- Joins a balance's three-armed pan support to the post that leads to its weighing cell. The user lifts support and stem out together for washing.
- Datum: top face of the support, on the axis; heights are measured down.
- Support: 1 mm stainless sheet with a 3 mm hole, countersunk at 90° to 4.2 mm. The foil pan lies on this face, so nothing may stand above it. The joint is permanent.
- Post: its end face is 8 mm down and 8 mm across, with a socket 4 mm in diameter and 14 deep.
- A slot in the post's rear wall takes a 1.5 × 6 mm spring pin, centred 10 mm down, which the stem must carry.
- A fixed 12 mm bore surrounds the stem from 3 mm down; keep at least 1 mm clear, pin included.
- Worst load: 5 N, 38 mm off the axis.
- Up to 150 °C, food dust, ethanol.

It is washed and lies beside food samples, so the stem is turned from the same stainless steel as the support.

Its tail goes through the support's hole and is riveted into the countersink, flush with the top, so the pan lies flat. A tail turned with its 4.2 mm head would not pass the 3 mm hole. So the tail is turned straight, 2.96 mm across and 1.3 mm long from the shoulder, which just fills hole and countersink. Until it is riveted, it stands 0.3 mm above the support. A 7 mm collar fills the height between support and post. It gives both a square shoulder and leaves 2.5 mm in the fixed bore.

The pin below is 3.94 mm across, for an easy slide into the 4 mm socket. At 12 mm it ends 2 mm above the socket's floor, so the shoulder alone sets the height. Its tip is chamfered.

A 1.5 mm cross hole holds the spring pin. Even there the worst load, 5 × 38 = 190 N mm on about 2.6 mm³, gives only 73 MPa, well below the steel's yield of about 215.

The part in CadQuery (millimetres):

```python
"""Stem as turned, with a straight tail that is then riveted into the support."""

import cadquery as cq

PAN_Z = 124
SPIDER_T = 1
POST_D, POST_TOP, SOCKET_D, SOCKET_L = 8, 116, 4, 14
KEY_PIN_D = 1.5
KEY_PIN_Z = POST_TOP - 2


def turned(*profile):
    """A solid of revolution about z, from (radius, z) corners."""
    return cq.Workplane("XZ").polyline(profile).close().revolve(360, (0, 0), (0, 1))


RIVET_D, TAIL_L = 3, 1.3  # the tail's length fills hole and countersink
TAIL_R = RIVET_D / 2 - 0.02


def stem_profile(tail):
    """The support's top is z = 0; tail is what stands above the shoulder."""
    shoulder, seat, pin = -SPIDER_T, POST_TOP - PAN_Z, SOCKET_D / 2 - 0.03
    tip = seat - SOCKET_L + 2
    return [(0, tip), (pin - 0.5, tip), (pin, tip + 0.5), (pin, seat), (3.5, seat), (3.5, shoulder), (TAIL_R, shoulder), *tail]


tail = ((TAIL_R, TAIL_L - SPIDER_T), (0, TAIL_L - SPIDER_T))

key_pin = (
    cq.Workplane("XZ", origin=(0, 0, KEY_PIN_Z - PAN_Z))
    .circle(KEY_PIN_D / 2)
    .extrude(POST_D / 2, both=True)
)
stem = turned(*stem_profile(tail)).cut(key_pin)

result = stem
```
